First filter stage of a pool cleaner: it holds the leaves inside a finer outer basket. Datum: x from the centre plane, y rearward from midway between the axles, z from the floor; mm.

- The outer basket is 212 wide, from y -108 to 104 at its top, z 245.5. It has 2 walls leaning in 2 degrees downward, and a round notch of 60 radius about y 95. Its floor lies at z 70, rising from y 0 to z 165 at y 104. Its own 0.5 cloth lies on the walls' inner faces, up to z 231.
- A lid rim presses down at z 247.5. Its catches push the outer side walls inward at y -40, z 225 to 233; those must not give.
- Water rises through an outer chimney, 170 x 32 about y -68, up to z 100.
- A silicone flap, 180 x 51 x 1.5, with 3.2 holes at x -60, 0 and 60, shuts it.
- Hold 3.5 litres, 1 kg wet; filter through 0.5 cloth. Lifts out for rinsing.
- 40,000 a year.

The volume comes from following the outer basket closely. This one stays 6.5 mm inside its outside all round, so 4.5 mm off its walls, notch and sloping floor included, which holds about 4 litres and leaves a gap for water behind the cloth.

It is injection moulded in PP, which is tough and shrugs off chlorine, with 2 mm walls. They lean by 2 degrees, so the basket leaves both the mould and its neighbour easily. It hangs by a 2 mm flange that fills the space under the rim.

Large windows in the sides and front take the cloth on their inner faces, so the flow presses it against the frame. A 6 mm bar divides each window.

A chimney goes over the outer one with 0.4 mm to spare and ends at z 102. Behind it, three pegs are heat-staked over the flap.

At y -40, three thin ribs a side stand 0.3 mm off the outer wall, to back it where the catches push. They run down to z 229, just above the window: if they kept their depth only down to z 235, they would stop 2 mm above the catches, and the wall could give. Below z 231.5 they stand 0.8 mm off the wall, to clear the outer basket's cloth by 0.3 mm. The catches also push up to 4 mm below the ribs' ends, but there the 2 mm wall is stiff enough by itself: a catch's push of about 10 N, on a strip as wide as its 14 mm barb, bends it by 10 x 4³ / (3 x 1300 x 14 x 2³ / 12) = 0.02 mm.

The part in CadQuery (millimetres):

```python
"""Coarse basket."""

import math
import cadquery as cq

PUMP_Y = 95
DRAFT = 0.6
INTAKE_Y = -68
THROAT = (160, 22)
RISER_Z = 82
FLAP_THICK = 1.5
PEG_X = (-60, 0, 60)
PEG_D = 3.6
FLAP_ROOT = 7
PEG_HEAD = (6, 1.5)  # heat-staked over the flap
BASKET, BASKET_NOTCH, BASKET_WALL, BASKET_DRAFT = (-106, 106, -108, 104, 15), 60, 2, 2
BASKET_FLOOR, BASKET_TOP, BASKET_SLOPE = 70, 245.5, ((0, 70), (104, 165))
NEST, CHIMNEY_Z, RIM_TOP = 6.5, 102, 250
SIDE_WINDOW = [(-83, 88), (0, 88), (81, 163), (81, 228), (-83, 228)]
FRONT_WINDOW = (-78, 78, 128, 228)
MESH = 0.5
MULLION = 6
GRIP_Y = -40
CHIMNEY_GAP = 5.3  # how far the chimney stands off the bore of the robot's inlet pipe
INTAKE_PEG_Y = INTAKE_Y + THROAT[1] / 2 + CHIMNEY_GAP + BASKET_WALL + FLAP_ROOT


def tan(angle):
    return math.tan(math.radians(angle))


def grown(corners, grow):
    """The counterclockwise corners (u, v), moved outward by grow."""
    spots = [cq.Vector(u, v) for u, v in corners]
    moved = []
    for k, here in enumerate(spots):
        a = (here - spots[k - 1]).normalized()
        b = (spots[(k + 1) % len(spots)] - here).normalized()
        here = here + cq.Vector(a.y + b.y, -a.x - b.x) * (grow / (1 + a.dot(b)))
        moved.append((here.x, here.y))
    return moved


def prism(x0, x1, y0, y1, r, start, end, draft=0.0, grow=0.0):
    """A rectangle with corner radius r, moved outward by grow, from start to end, narrowing by the draft angle."""

    def section(z, grow):
        sketch = cq.Sketch().rect(x1 - x0 + 2 * grow, y1 - y0 + 2 * grow)
        if r:
            sketch = sketch.vertices().fillet(max(r + grow, 0.3)).reset()
        return sketch.moved(cq.Location(cq.Vector((x0 + x1) / 2, (y0 + y1) / 2, z)))

    last = grow - abs(end - start) * tan(draft)
    return cq.Workplane("XY").placeSketch(section(start, grow), section(end, last)).loft(ruled=True)


def throat(grow, start, end):
    """The bore of the robot's inlet pipe, grown by so much; both baskets' chimneys go over that pipe."""
    w, d = THROAT[0] / 2, THROAT[1] / 2
    return prism(-w, w, INTAKE_Y - d, INTAKE_Y + d, 5, start, end, DRAFT, grow + (RISER_Z - start) * tan(DRAFT))


def basket_form(inset, top=BASKET_TOP):
    """All that lies so far inside the fine basket's outside."""
    (y0, z0), (y1, z1) = BASKET_SLOPE
    at = inset - (top - BASKET_TOP) * tan(BASKET_DRAFT)
    bottom = BASKET_FLOOR - 5
    high = top - bottom
    notch = cq.Solid.makeCone(
        BASKET_NOTCH + at,
        BASKET_NOTCH + at + high * tan(BASKET_DRAFT),
        high,
        cq.Vector(0, PUMP_Y, top),
        cq.Vector(0, 0, -1),
    )
    profile = grown([(-140, z0), (y0, z0), (2 * y1 - y0, 2 * z1 - z0), (2 * y1 - y0, 320), (-140, 320)], -inset)
    slope = (
        cq.Workplane("YZ", origin=(-120, 0, 0))
        .polyline(profile)
        .close()
        .extrude(240)
        .edges(cq.selectors.NearestToPointSelector((0, *profile[1])))
        .fillet(24 - inset)
    )
    return prism(*BASKET, top, bottom, BASKET_DRAFT, -at).cut(notch).intersect(slope)


def panes(window):
    """The window, parted by its mullion."""
    return window.cut(prism(-MULLION / 2, MULLION / 2, 0, 300, 0, -1.5, 4.5, draft=6))


def basket_side(inset, z):
    return BASKET[1] - inset - (BASKET_TOP - z) * tan(BASKET_DRAFT)


inset = NEST
x0, x1, y0, y1, corner = BASKET

# the coarse basket hangs by a flange on the fine one
flange = (
    cq.Workplane("XY", origin=((x0 + x1) / 2, (y0 + y1) / 2, BASKET_TOP))
    .rect(x1 - x0, y1 - y0)
    .extrude(BASKET_WALL)
    .edges("|Z")
    .fillet(corner)
    .cut(cq.Workplane("XY", origin=(0, PUMP_Y, BASKET_TOP)).circle(BASKET_NOTCH).extrude(BASKET_WALL))
)
frame = basket_form(inset).union(flange)

back = [
    (basket_side(at, z), z)
    for at, z in (
        (inset + 1, BASKET_TOP + 1),
        (BASKET_WALL + 0.3, BASKET_TOP + 1),
        (BASKET_WALL + 0.3, 231.5),
        (BASKET_WALL + MESH + 0.3, 231.5),
        (BASKET_WALL + MESH + 0.3, 229),
        (inset + 1, 229),
    )
]
for y in (GRIP_Y - 10, GRIP_Y, GRIP_Y + 10):  # ribs back the fine one's wall at the catches, and step back to clear its cloth
    rib = (
        cq.Workplane("XZ", origin=(0, y + 2, 0))
        .polyline(back)
        .close()
        .extrude(4)
        .intersect(prism(-120, 120, y - 0.7, y + 0.7, 0, BASKET_TOP + 2, 228, draft=DRAFT))
    )
    frame = frame.union(rib).union(rib.mirror("YZ"))

frame = frame.cut(basket_form(inset + BASKET_WALL, RIM_TOP))

# chimney, with the flap's pegs beside it
floor = BASKET_FLOOR + inset
frame = frame.union(throat(CHIMNEY_GAP + BASKET_WALL, floor + 1, CHIMNEY_Z))
y = INTAKE_Y + THROAT[1] / 2 + CHIMNEY_GAP + BASKET_WALL
for x in PEG_X:
    frame = frame.union(prism(x - 1.9, x + 1.9, y - 1, INTAKE_PEG_Y + 3, 0, CHIMNEY_Z, floor + 1, draft=-DRAFT))
pegs = (
    cq.Workplane("XY", origin=(0, INTAKE_PEG_Y, CHIMNEY_Z - 1))
    .pushPoints([(x, 0) for x in PEG_X])
    .circle(PEG_D / 2)
    .extrude(1 + FLAP_THICK)
)
heads = (
    cq.Workplane("XY", origin=(0, INTAKE_PEG_Y, CHIMNEY_Z + FLAP_THICK))
    .pushPoints([(x, 0) for x in PEG_X])
    .circle(PEG_HEAD[0] / 2)
    .extrude(PEG_HEAD[1])
)
frame = frame.union(pegs.union(heads)).cut(throat(CHIMNEY_GAP, floor - 1, CHIMNEY_Z + 1))

# the side panels' and the front panel's places: on the wall's inner face, which the water presses them against
out, up = math.cos(math.radians(BASKET_DRAFT)), math.sin(math.radians(BASKET_DRAFT))
depth = inset + BASKET_WALL + MESH + BASKET_TOP * tan(BASKET_DRAFT)
left = cq.Plane(origin=(x1 - depth, 0, 0), xDir=(0, 1, 0), normal=(out, 0, -up))
front = cq.Plane(origin=(0, y0 + depth, 0), xDir=(1, 0, 0), normal=(0, -out, -up))

side_window = (
    cq.Workplane("XY", origin=(0, 0, -0.5))
    .polyline(SIDE_WINDOW)
    .close()
    .workplane(offset=4)
    .polyline(grown(SIDE_WINDOW, 4 * tan(6)))
    .close()
    .loft(ruled=True)
)
window = cq.Workplane(obj=panes(side_window).val().moved(left.location))
front_window = cq.Workplane(obj=panes(prism(*FRONT_WINDOW, 0, -0.5, 3.5, draft=-6)).val().moved(front.location))
frame = frame.cut(window).cut(window.mirror("YZ")).cut(front_window)

result = frame
```
